One link in the free-swinging tail of a toy shark. X = 0 is its front hinge axis; the rear one is at X = 20. Both are upright. Heights Z are from the toy's belly.

The skin is an oval: 29.4 mm wide and from Z 18.3 to 46.8 at the front axis, 24.4 mm wide and from Z 20.8 to 43.1 at the rear.

The piece ahead ends in a point of 5 mm radius with flanks 44° from the centre line. Inside it, flat seats face each other at Z 20.6 and 43.9. The piece behind brings two tongues, 7.1 mm wide, whose outer faces lie at Z 23.1 and 40.4. Its notch clears 6.5 mm round the axis, with shoulders at 74°. Both joints swing 24° each way and stop on the skins' edges.

Pins are 2 mm, with 3 mm heads and knurled lower ends. The front one is held by the piece ahead; hold the rear one here. A push on the tail puts up to 120 N on each front bearing. It floods. 200,000 a year.

The link should be light, flood freely and carry its load near the skin, so it is a tube open at both ends. Injection-moulded ABS suits the shape, with a core slide from each end. Walls are 1.4 mm.

In front, two tongues reach under the point ahead, 0.2 mm clear of each seat. They are 2.4 mm thick and 7.7 mm wide, and continue as thickened strips along roof and floor. At 120 N the pin bears with 120 / (2 x 2.4) = 25 MPa. Tongue holes are 2.25 mm, so they turn freely.

The front notch clears 7 mm round the axis. Its shoulders stand at 44 + 24 = 68°, so they meet the flanks ahead squarely at full swing. The rear point has a 4.5 mm radius and 50° flanks, which meet the 74° shoulders behind in the same way.

At the rear, seats at Z 22.9 and 40.6 leave the next tongues 0.2 mm. The lower hole is 1.985 mm and grips the pin; the upper one is free and sinks its head.

CAD program (CadQuery, mm):

```python
"""Segment 3."""

import math
import cadquery as cq

TAIL_WALL = 1.4
LEAST_DRAFT = 0.7
PLAY = 0.2  # between mouldings
SIDES = (1, -1)  # right, left
BODY = [
    (0, 21, 6, 10, 26.5, 2.2, 2.8),
    (10, 21.5, 2.5, 10, 27.5, 2.2, 2.9),
    (20, 22, 1, 9.5, 31, 2.3, 3.0),
    (40, 24, 0, 9.5, 38, 2.4, 3.1),
    (65, 26.5, 0, 9.5, 45.5, 2.4, 3.0),
    (90, 26.3, 1.5, 10.5, 52, 2.3, 2.7),
    (115, 23.7, 5.5, 13.5, 55.3, 2.2, 2.3),
    (135, 21, 10, 18.5, 55.7, 2.1, 2.1),
    (165, 17.7, 15, 25, 52.3, 2.1, 2.0),
    (190, 15, 18, 27.5, 47.3, 2.1, 2.0),
    (210, 12.5, 20.5, 29, 43.5, 2.1, 2.0),
    (235, 9.3, 23, 30, 40.5, 2.1, 2.1),
    (250, 7.4, 24.3, 30, 38.8, 2.1, 2.1),
    (275, 4.5, 25.5, 30, 35.5, 2.1, 2.1),
]
HINGE_X = [137, 171, 192.5, 212.5, 239, 252, 265]
SWING = [16, 20, 24, 24, 22, 20, 25]  # each way from straight
POINT_R = [4, 4.5, 5, 4.5, 4, 3.5, 3.5]  # the rounded point round each pivot hole
POINT_ANGLE = [45, 42, 44, 50, 40, 44, 58]  # its flanks, from the centre line
CHEEK_FROM, CHEEK_ANGLE = 0.75, [40, 40, 50, 73, 61, 63]  # where the notch behind turns forward, over the half width, and its angle there
PLAN_X, PLAN_Y = 160, 45  # reach of the plans that cut points and notches
POINT_GAP = [3, 1.5, 2, 2, 1.2, 1.2, 0.5]
TONGUE_W = [9.4, 8.6, 8, 7.4, 5.8, 5.3, 5]
TONGUE_T = [2.6, 2.5, 2.4, 2.4, 2.2, 2.2]
POINT_T = [2, 1.5, 1.4, 1.2, 1.05, 1.05, 1.05]  # the least thickness of the points over and under the tongues
PIN_D = 2
PIN_PLAY = 0.25
PIN_HEAD_D = 3
PIN_HEAD_T = 0.6


def slope(degrees):
    return math.tan(math.radians(degrees))


def curve(rows):
    """A smooth function of the first column that passes through the other columns and never overshoots them."""
    rates = [[(v - u) / (b[0] - a[0]) for u, v in zip(a[1:], b[1:])] for a, b in zip(rows, rows[1:])]
    ways = [rates[0], *([2 * p * q / (p + q) if p * q > 0 else 0 for p, q in zip(a, b)] for a, b in zip(rates, rates[1:])), rates[-1]]

    def at(x):
        k = sum(x > row[0] for row in rows[1:-1])
        h = rows[k + 1][0] - rows[k][0]
        t = (x - rows[k][0]) / h
        return [(1 + 2 * t) * (1 - t) ** 2 * a + t * (1 - t) ** 2 * h * p + t * t * (3 - 2 * t) * b + t * t * (t - 1) * h * q
                for a, b, p, q in zip(rows[k][1:], rows[k + 1][1:], ways[k], ways[k + 1])]

    return at


def arch(x, y, half, base, high, full):
    """Half an oval across X, over its base line or under it, leaning in from the base for draft."""
    lean, step, points = slope(1.5) * abs(high), math.pi / 12, []
    for k in range(13):
        c, s = math.cos(k * step), abs(math.sin(k * step))
        r = (abs(c) ** full + s**full) ** (-1 / full)
        points.append(cq.Vector(x, y + (half - lean * r * s) * r * c, base + high * r * s))
    tangents = [cq.Vector(0, -lean, way * high) * step for way in SIDES]
    return cq.Edge.makeSpline(points, tangents=tangents, parameters=list(range(13)), scale=False)


body_line = curve(BODY)


def girth(x, wall=0):
    """The body at x, so far under its skin: half width, belly, widest line, back, fullness above and below."""
    half, low, mid, top, above, below = body_line(x)
    inset = [wall * math.hypot(1, b - a) for a, b in zip(body_line(x - 0.5), body_line(x + 0.5))]
    return half - inset[0], low + inset[1], mid, top - inset[3], above, below


def skin_z(x, y, side):
    """Height of the back (side 1) or of the belly (side -1) at x, y."""
    half, low, mid, top, above, below = girth(x)
    z, full = (top, above) if side > 0 else (low, below)
    return mid + (z - mid) * (1 - abs(y / half) ** full) ** (1 / full)


def trunk(k, wall=0):
    """The stretch of tail from which the segment behind hinge k is cut; with a wall, the room inside."""
    start, end, sections = HINGE_X[k] - 17 - wall, HINGE_X[k + 1] + 6 + wall, []
    for i in range(8):
        x = start + (end - start) * i / 7
        half, low, mid, top, above, below = girth(x, wall)
        sections.append(cq.Wire.assembleEdges([arch(x, 0, half, mid, top - mid, above), arch(x, 0, half, mid, low - mid, below)]))
    return cq.Workplane(obj=cq.Solid.makeLoft(sections))


def prism(apex, flank, low=-5, high=75):
    """An upright prism, symmetrical about the centre line, from its apex and one flank."""
    points = [(apex, 0), *flank, *[(x, -y) for x, y in flank[::-1]]]
    return cq.Workplane("XY", origin=(0, 0, low)).polyline(points).close().extrude(high - low)


def point_room(k):
    """What lies ahead of hinge k: a wedge with a round point."""
    apex = HINGE_X[k] + POINT_R[k] / math.sin(math.radians(POINT_ANGLE[k]))
    flank = [(apex - PLAN_Y / slope(POINT_ANGLE[k]), PLAN_Y), (apex - PLAN_X, PLAN_Y)]
    return prism(apex, flank).edges("|Z and >X").fillet(POINT_R[k])


def notch_room(k):
    """The notch behind hinge k. Its shoulders meet the point's flanks at full swing; its cheeks reach forward and nest inside the piece ahead."""
    angle, half = POINT_ANGLE[k] + SWING[k], girth(HINGE_X[k])[0]
    apex, knee = HINGE_X[k] + POINT_R[k] / math.sin(math.radians(angle)), CHEEK_FROM * half
    shoulder = apex - knee / slope(angle)
    flank = [(shoulder, knee), (shoulder - (PLAN_Y - knee) / slope(CHEEK_ANGLE[k]), PLAN_Y), (apex - PLAN_X, PLAN_Y)]
    return (
        prism(apex, flank)
        .edges("|Z")
        .filter(lambda e: abs(abs(e.Center().y) - knee) < 0.01)
        .fillet(half / 3)
        .union(on_pivot(k, 2 * (POINT_R[k] + POINT_GAP[k])))
    )


def seat_z(k, side):
    """The upper (side 1) or lower (side -1) face that the tongue of hinge k turns against."""
    return round(skin_z(HINGE_X[k] + 2, TONGUE_W[k] / 2 + 1.3, side) - side * POINT_T[k], 1)


def lengthwise(*frames):
    """A bar along X through rectangles (x, half width, z0, z1)."""
    rims = [cq.Wire.makePolygon([cq.Vector(x, -b, min(z)), cq.Vector(x, b, min(z)), cq.Vector(x, b, max(z)), cq.Vector(x, -b, max(z))], close=True)
            for x, b, *z in frames]
    return cq.Workplane(obj=cq.Solid.makeLoft(rims, True))


def spine(k, side):
    """The thickening along a segment's roof or floor, which runs out forward as its tongue."""
    front, rear, rise = HINGE_X[k], HINGE_X[k + 1], slope(LEAST_DRAFT)
    under = seat_z(k, side) - side * (PLAY + TONGUE_T[k])
    root, seat = front + POINT_R[k] + POINT_GAP[k], rear - TONGUE_W[k + 1] / 2 - 1.5
    level = side * min(side * under - rise * (seat - front), side * seat_z(k + 1, side) - 0.3)
    line = [(front - 45, under + side * 45 * rise), (root, under - side * rise * (root - front)),
            (seat, level), (rear + 12, level - side * rise * (rear + 12 - seat))]
    return lengthwise(*[(x, TONGUE_W[k] / 2 + rise * (x - front), z, 30 + side * 45) for x, z in line])


def tongue_room(k):
    """The room between the two seats of hinge k, in which the tongues swing."""
    x, b, rise = HINGE_X[k], TONGUE_W[k] / 2, slope(LEAST_DRAFT)
    frames = [(-b - 0.8, max(b + 0.5, TONGUE_W[k - 1] / 2 + 0.45)), (9, b + 2.15)]
    return lengthwise(*[(x + d, half, seat_z(k, -1) - rise * d, seat_z(k, 1) + rise * d) for d, half in frames])


def on_pivot(k, d, low=-5, high=75):
    return cq.Workplane("XY", origin=(HINGE_X[k], 0, low)).circle(d / 2).extrude(high - low)


def pin_seat(k):
    """Height of the seat of a hinge pin's head, sunk under the skin."""
    return round(skin_z(HINGE_X[k] + PIN_HEAD_D / 2, 0, 1) - PIN_HEAD_T - 0.3, 1)


def pivot_hole(k):
    """The holes in the two points ahead of hinge k; a pin's head sinks into the upper one, and its knurl grips the lower."""
    return on_pivot(k, PIN_D - 0.015).union(on_pivot(k, PIN_D + PLAY, 30)).union(on_pivot(k, PIN_HEAD_D + PLAY, pin_seat(k)))


k = 2

x, b = HINGE_X[k], TONGUE_W[k] / 2
notch = notch_room(k)
# the two tongues stay, and reach forward under the points of the piece ahead
for side in SIDES:
    tongue = (
        cq.Workplane("XY", origin=(x + 8, 0, seat_z(k, side) - side * PLAY))
        .slot2D(16 + 2 * b - 0.3, 2 * b - 0.3)
        .extrude(-side * (TONGUE_T[k] + 0.5))
    )
    notch = notch.cut(tongue)

room = trunk(k, TAIL_WALL)
for side in SIDES:
    room = room.cut(spine(k, side))

tube = (
    trunk(k)
    .cut(room)
    .intersect(point_room(k + 1))
    .cut(notch)
    .cut(tongue_room(k + 1))
    .cut(pivot_hole(k + 1))
    .cut(on_pivot(k, PIN_D + PIN_PLAY))
)

result = tube.translate((-HINGE_X[k], 0, 0))
```
